Where the motor cables leave a robot's upper arm at the elbow, the hub ends in a flat aluminium ring, 112 mm inside and 158 mm outside, with 46 mm of depth behind it. On the floor, the heads of nine M10 screws on an 84 mm circle stand 10 mm high, and the cables pass over them. A cover is wanted that closes this mouth against dust and holds a sealing grommet on the hub's axis, made for a 36 mm hole in a 3 mm wall. Cables of 15 and 9 mm come along the arm and must turn square into the grommet, the loop beyond tugs lightly as the elbow moves, and 60 are needed a year.

The load is small, but the cables need depth to turn. The cover is therefore domed: its 3 mm roof stands 22 mm above the hub's face, which gives the cables 55 mm above the screw heads where a flat lid would leave 36.

A domed shell with a skirt would need a mould or much turning. At 60 a year it is sintered from PA12 powder without a tool, then painted.

The rim is 152 mm across and 5 mm thick, and lies inside the hub's edge. Six M5 screws on a 136 mm circle press it down between mouth and edge. A skirt 10 mm deep stiffens the rim and leads the cover into the mouth with 3 mm to spare all round, so it needs no fit. The roof has the grommet's 36 mm hole at its centre, and large radii join roof and rim.

The model, in build123d:

```python
"""Elbow cap."""

import math
from collections import namedtuple
from build123d import *

UPPER_ARM = 790
PZ = (0, 0, 1)
PITCH = {3: 0.5, 4: 0.7, 5: 0.8, 6: 1, 8: 1.25, 10: 1.5, 12: 1.75, 16: 2, 20: 2.5}
TAP_DRILL = {3: 2.5, 4: 3.3, 5: 4.2, 6: 5, 8: 6.8, 10: 8.5, 12: 10.2, 16: 14, 20: 17.5}
CLEAR = {3: 3.4, 4: 4.5, 5: 5.5, 6: 6.6, 8: 9, 10: 11, 12: 13.5, 16: 18, 20: 22}
DRILL_POINT = 140
RAMP = math.tan(math.radians(30))
REAM_STOCK, REAM_PAST = 0.2, 1.5
Bore = namedtuple("Bore", "name at out d depth fit lead over", defaults=(False, 0, 0))
Drill = namedtuple("Drill", "name at out d depth point", defaults=[DRILL_POINT])
Ream = namedtuple("Ream", "name at out d depth")
Tap = namedtuple("Tap", "name at out m depth")
Pocket = namedtuple("Pocket", "name out floor height outline island faced lead", defaults=(None, False, None))
Chamfer = namedtuple("Chamfer", "name at out d lead")
Ticks = namedtuple("Ticks", "name out floor height radius edge count")
Rebate = namedtuple("Rebate", "name out floor height path d")


def polar(radius, angle, u=0, v=0):
    return u + radius * math.cos(math.radians(angle)), v + radius * math.sin(math.radians(angle))


def circle_of(d, count, first=0, u=0, v=0, step=None):
    return [polar(d / 2, first + k * (step or 360 / count), u, v) for k in range(count)]


def on_z(z, spots):
    return [(u, v, z) for u, v in spots]


def rect(u0, u1, v0, v1, r=0):
    return [(u0, v0, r), (u1, v0, r), (u1, v1, r), (u0, v1, r)]


def level(axis, value):
    """The sketch plane across an axis; its coordinates are the two other axes in their order."""
    return Plane.YZ.offset(value) if axis[0] else Plane.XZ.offset(-value) if axis[1] else Plane.XY.offset(value)


def turns(corners):
    """Each corner with its radius and the directions in and out."""
    points = [Vector(*c[:2]) for c in corners]
    for k, point in enumerate(points):
        radius = corners[k][2] if len(corners[k]) > 2 else 0
        yield point, radius, (point - points[k - 1]).normalized(), (points[(k + 1) % len(points)] - point).normalized()


def inset(corners, by):
    """The outline moved inward."""
    hand = math.copysign(1, sum(a[0] * b[1] - a[1] * b[0] for a, b in zip(corners, corners[1:] + corners[:1])))
    moved = []
    for point, radius, a, b in turns(corners):
        shift = Vector(-a.Y - b.Y, a.X + b.X) * (hand * by / (1 + a.dot(b)))
        convex = math.copysign(1, a.cross(b).Z * hand)
        moved.append((point.X + shift.X, point.Y + shift.Y, max(radius - by * convex, 1) if radius else 0))
    return moved


def rounded(corners, closed=True):
    """The wire through corners that are rounded by their third number."""
    arcs = []
    for point, radius, a, b in turns(corners):
        half = math.radians(a.get_angle(b)) / 2
        back = radius * math.tan(half)
        arcs.append((point - a * back, point + (b - a).normalized() * (radius / math.cos(half) - radius) if radius else None, point + b * back))
    edges = []
    for k, (start, middle, end) in enumerate(arcs):
        if middle is not None:
            edges.append(Edge.make_three_point_arc(start, middle, end))
        following = arcs[(k + 1) % len(arcs)][0]
        if (following - end).length > 1e-5 and (closed or k < len(arcs) - 1):
            edges.append(Edge.make_line(end, following))
    return Wire(edges)


def profile(corners, plane=Plane.XY):
    return plane * Face(rounded(corners))


def tapered(axis, sections, mode=Mode.ADD):
    """Lofts (level, outline) pairs along an axis with straight flanks."""
    return loft([profile(corners, level(axis, value)) for value, corners in sections], ruled=True, mode=mode)


def broken(section):
    """The points (r, z) of a turned section, each corner chamfered by its third number."""
    points = []
    for point, size, a, b in turns(section):
        points += [point - a * size, point + b * size] if size else [point]
    return [(p.X, p.Y) for p in points]


def spin(section, origin=(0, 0, 0), axis=PZ, mode=Mode.ADD, blend=False):
    """Revolves a section (r, z); its third numbers are chamfers, or radii with blend."""
    across = Plane(origin, z_dir=axis).x_dir
    plane = Plane(origin, x_dir=across, z_dir=across.cross(Vector(axis)))
    return revolve(profile(section if blend else broken(section), plane), Axis(origin, axis), mode=mode)


def point_of(d, angle=DRILL_POINT):
    return d / 2 / math.tan(math.radians(angle / 2))


def drill_depth(tap):
    return tap.depth + 3 * PITCH[tap.m]


def hole_section(cut):
    if isinstance(cut, Tap):
        r, deep = TAP_DRILL[cut.m] / 2, drill_depth(cut)
        return [(0, 1), (cut.m / 2, 1), (cut.m / 2, -cut.depth), (r, -cut.depth), (r, -deep), (0, -deep - point_of(2 * r))]
    r = cut.d / 2
    if isinstance(cut, Chamfer):
        return [(0, 0), (r + cut.lead, 0), (r, -cut.lead), (0, -cut.lead)]
    if isinstance(cut, Drill):
        return [(0, 1), (r, 1), (r, -cut.depth), (0, -cut.depth - point_of(cut.d, cut.point))]
    if isinstance(cut, Ream):
        pilot, deep = r - REAM_STOCK / 2, cut.depth + REAM_PAST
        return [(0, 1), (r, 1), (r, -cut.depth), (pilot, -cut.depth), (pilot, -deep), (0, -deep - point_of(2 * pilot))]
    mouth = [(r + cut.lead, cut.over), (r + cut.lead, 0)][cut.over == 0:] + [(r, -cut.lead)] if cut.lead else [(r, cut.over)]
    return [(0, cut.over), *mouth, (r, -cut.depth), (0, -cut.depth)]


def machine(cuts):
    """Takes faces, pockets, bores, drilled and tapped holes out of the part that is being built."""
    for cut in cuts:
        if isinstance(cut, Pocket):
            floor = profile(cut.outline, level(cut.out, cut.floor))
            if cut.island:
                floor = floor.cut(profile(cut.island, level(cut.out, cut.floor)))
            extrude(floor, amount=cut.height, dir=cut.out, mode=Mode.SUBTRACT)
            if cut.lead:
                mouth, wide = cut.lead
                tapered(cut.out, [(mouth - sum(cut.out) * wide / RAMP, cut.outline), (mouth, inset(cut.outline, -wide))], Mode.SUBTRACT)
        elif isinstance(cut, Ticks):
            tick = extrude(profile(rect(cut.radius - 0.5, cut.edge + 2, -0.5, 0.5, 0.5), level(cut.out, cut.floor)), amount=cut.height, dir=cut.out, mode=Mode.PRIVATE)
            add([Rot(0, 0, 360 * k / cut.count) * tick for k in range(cut.count)], mode=Mode.SUBTRACT)
        elif isinstance(cut, Rebate):
            extrude(level(cut.out, cut.floor) * Face(rounded(cut.path, False).offset_2d(cut.d / 2)), amount=cut.height, dir=cut.out, mode=Mode.SUBTRACT)
        else:
            tool = spin(hole_section(cut), mode=Mode.PRIVATE)
            add([Plane(point, z_dir=cut.out).location * tool for point in cut.at], mode=Mode.SUBTRACT)


Key = namedtuple("Key", "width length sunk")
Servo = namedtuple("Servo", "frame corner spigot circle m flange stator brake encoder cap rotor shaft reach key")
MIDDLE = Servo(90, 12, 80, 100, 6, 10, 78, 34, 28, 66, 54, 16, 32, Key(5, 16, 3))
Reducer = namedtuple("Reducer", "outside flange spigot deep circle count m carrier output out_circle out_count out_m pilot motor gap sunk")
J3_REDUCER = Reducer(160, 20, 128, 27, 144, 16, 6, 112, 32, 84, 9, 10, 56, MIDDLE, 40, 8)
COVER_WALL = 3
HARNESS_HOLE = 36
J3_FACE = -108
Hub = namedtuple("Hub", "x d faced face reducer mouth screws")
ELBOW_HUB = Hub(UPPER_ARM, 164, 170, J3_FACE - J3_REDUCER.output, J3_REDUCER, 112, circle_of(136, 6, 30))
CAP_RIM = 5
ELBOW_CAP_HIGH = 22
CAP_SKIRT = 10  # it stiffens the cap and leads it into the hub's mouth
hub = ELBOW_HUB
high = ELBOW_CAP_HIGH

r, mouth = hub.d / 2 - 6, hub.mouth / 2
skirt = [(mouth - 3 - COVER_WALL, 0), (mouth - 3 - COVER_WALL, -CAP_SKIRT), (mouth - 3, -CAP_SKIRT, 1), (mouth - 3, 0)]
with BuildPart() as cap:
    spin([*skirt, (r, 0), (r, CAP_RIM, 2), (mouth + 3, CAP_RIM, 3), (mouth - 12, high, 14), (HARNESS_HOLE / 2, high), (HARNESS_HOLE / 2, high - COVER_WALL), (mouth - 14, high - COVER_WALL, 11)], blend=True)
    machine([Bore("screws", on_z(CAP_RIM, hub.screws), PZ, CLEAR[5], CAP_RIM)])

result = cap.part
```
